- One sheet of a motor's stator core, which is also the middle of the housing; 1,480,000 sheets a year.
- All positions are from the shaft axis. Rotor: 45 mm across, eight poles, 3000 rpm.
- Twelve coils, one per tooth, wound by a 2.4 mm needle that needs 0.3 mm each side. The first layer is eight wires of 1.5 mm at 1.52 mm pitch along the tooth. Film of 0.25 mm lines each slot and a 0.35 mm wedge closes it.
- End housings: 86 mm square. M5 screw heads, 8.5 mm across, stand at (±34.8, ±34.8) and must stay reachable along the axis.
- Four M4 screws pass at (24, 38) and quarter turns.
- Insulator pegs, 2.2 mm, at radius 41 mm, 30 degrees from the tooth on +x and every quarter turn.
- The sheets must become one rigid core. Its outside is exposed to indoor air.

Eight poles at 3000 rpm mean 200 Hz in the steel, for which I take 0.5 mm M400-50A. A progressive die suits well over a million sheets.

The bore is 46 mm, for a 0.5 mm gap. The slot mouth is the needle plus its play, 3 mm. Eight wires, tilted 15 degrees to the slot, take 11.8 mm of depth; two films and the wedge bring that to 12.6 mm, so the slot runs from 24.6 to 37.3 mm.

Teeth are 6.5 mm wide with parallel sides, so the coil lies flat against them. The yoke carries 0.58 of a tooth's flux and would need 3.75 mm; it has at least 5.5 mm. The outline is the full 86 mm square, with R7.5 flutes 28.5 mm from the axis that leave 5.8 mm round each mounting screw's centre.

Two grooves a side, 2.5 mm wide and 1 mm deep, take the weld seams below the surface. The sheets' cut edges are bare steel and would rust, so the outside of the welded core is painted. Screw holes are 4.5 mm and peg holes 2.5 mm.

The part in FreeCAD (millimetres):

```python
"""Stator lamination."""

import math
import FreeCAD as App
import Part
from FreeCAD import Vector

frame = 86
flute_at, flute_r = 28.5, 7.5  # corner flutes, which clear the mounting screws
horn_r = 1.5  # edges beside the flutes
tie_at = (24, 38)  # one of four tie screws, a quarter turn apart
tie_hole_d = 4.5
sheet_t = 0.5
groove_pitch, groove_w, groove_deep = 30, 2.5, 1  # the stack is welded along these
slots, bore_d = 12, 46
needle_w, needle_play = 2.4, 0.3  # the winder's needle, which passes each slot from mouth to floor
tooth_w, slot_mouth = 6.5, needle_w + 2 * needle_play
slot_top, slot_floor, slot_top_r, slot_floor_r = 24.6, 37.3, 0.5, 1
peg_at = 41
peg_angle = 30
peg_hole_d = 2.5

origin, axis = Vector(0, 0, 0), Vector(0, 0, 1)


def turned(point, angle):
    """A point of the section, turned about the axis."""
    c, s = math.cos(math.radians(angle)), math.sin(math.radians(angle))
    return (point[0] * c - point[1] * s, point[0] * s + point[1] * c)


def fourfold(point):
    return [turned(point, 90 * k) for k in range(4)]


def frame_outline():
    """The square with its four fluted corners."""
    side = frame / 2
    corners = []
    for start, flute, end in zip(fourfold((side, flute_at)), fourfold((flute_at, flute_at)), fourfold((flute_at, side))):
        corners += [(*start, horn_r), (*flute, flute_r), (*end, horn_r)]
    return cornered(corners)


def cornered(corners):
    """A face through (x, y, radius) corners."""
    points = [Vector(x, y, 0) for x, y, radius in corners]
    ends, arcs = [], []
    for i, (x, y, radius) in enumerate(corners):
        p = points[i]
        if not radius:
            ends.append((p, p))
            arcs.append(None)
            continue
        u = (points[i - 1] - p).normalize()
        v = (points[(i + 1) % len(points)] - p).normalize()
        half = u.getAngle(v) / 2
        setback = radius / math.tan(half)
        start, end = p + u * setback, p + v * setback
        middle = p + (u + v).normalize() * (radius / math.sin(half) - radius)
        ends.append((start, end))
        arcs.append(Part.Arc(start, middle, end).toShape())
    edges = []
    for i, arc in enumerate(arcs):
        if arc:
            edges.append(arc)
        edges.append(Part.LineSegment(ends[i][1], ends[(i + 1) % len(ends)][0]).toShape())
    return Part.Face(Part.Wire(edges))


tie_holes = fourfold(tie_at)
slot_pitch = 360 / slots
slot_angles = [slot_pitch * (k + 0.5) for k in range(slots)]
peg_holes = fourfold(turned((peg_at, 0), peg_angle))


def slot_half(x):
    """Half a slot's width at x from the axis, between parallel-sided teeth."""
    half = math.radians(slot_pitch / 2)
    return (x * math.sin(half) - tooth_w / 2) / math.cos(half)


def slot_corners():
    """(x, y, radius) round a slot that lies along +x; its mouth runs on into the bore."""
    mouth = slot_mouth / 2
    side = [(bore_d / 2 - 1, mouth, 0), (slot_top, mouth, 0), (slot_top, slot_half(slot_top), slot_top_r), (slot_floor, slot_half(slot_floor), slot_floor_r)]
    return [(x, -y, r) for x, y, r in side] + side[::-1]


def groove_corners(middle):
    """(x, y, radius) round a weld groove in the +x side."""
    edge, floor = frame / 2, frame / 2 - groove_deep
    return [(edge, middle - groove_w / 2, 0), (floor, middle - groove_w / 2 + 0.3, 0.4), (floor, middle + groove_w / 2 - 0.3, 0.4), (edge, middle + groove_w / 2, 0)]


up = Vector(0, 0, sheet_t)
sheet = frame_outline().extrude(up)

# the bore's seam lies in a slot mouth, so that each tooth tip is one face
cutters = [Part.makeCylinder(bore_d / 2, sheet_t).rotated(origin, axis, slot_angles[0])]

for side in (-1, 1):
    groove = cornered(groove_corners(side * groove_pitch / 2)[::-1]).extrude(up)
    cutters += [groove.rotated(origin, axis, 90 * k) for k in range(4)]

slot = cornered(slot_corners()).extrude(up)
cutters += [slot.rotated(origin, axis, angle) for angle in slot_angles]

cutters += [Part.makeCylinder(tie_hole_d / 2, sheet_t, Vector(x, y, 0)) for x, y in tie_holes]
cutters += [Part.makeCylinder(peg_hole_d / 2, sheet_t, Vector(x, y, 0)) for x, y in peg_holes]

result = sheet.cut(cutters)
Part.show(result)
```
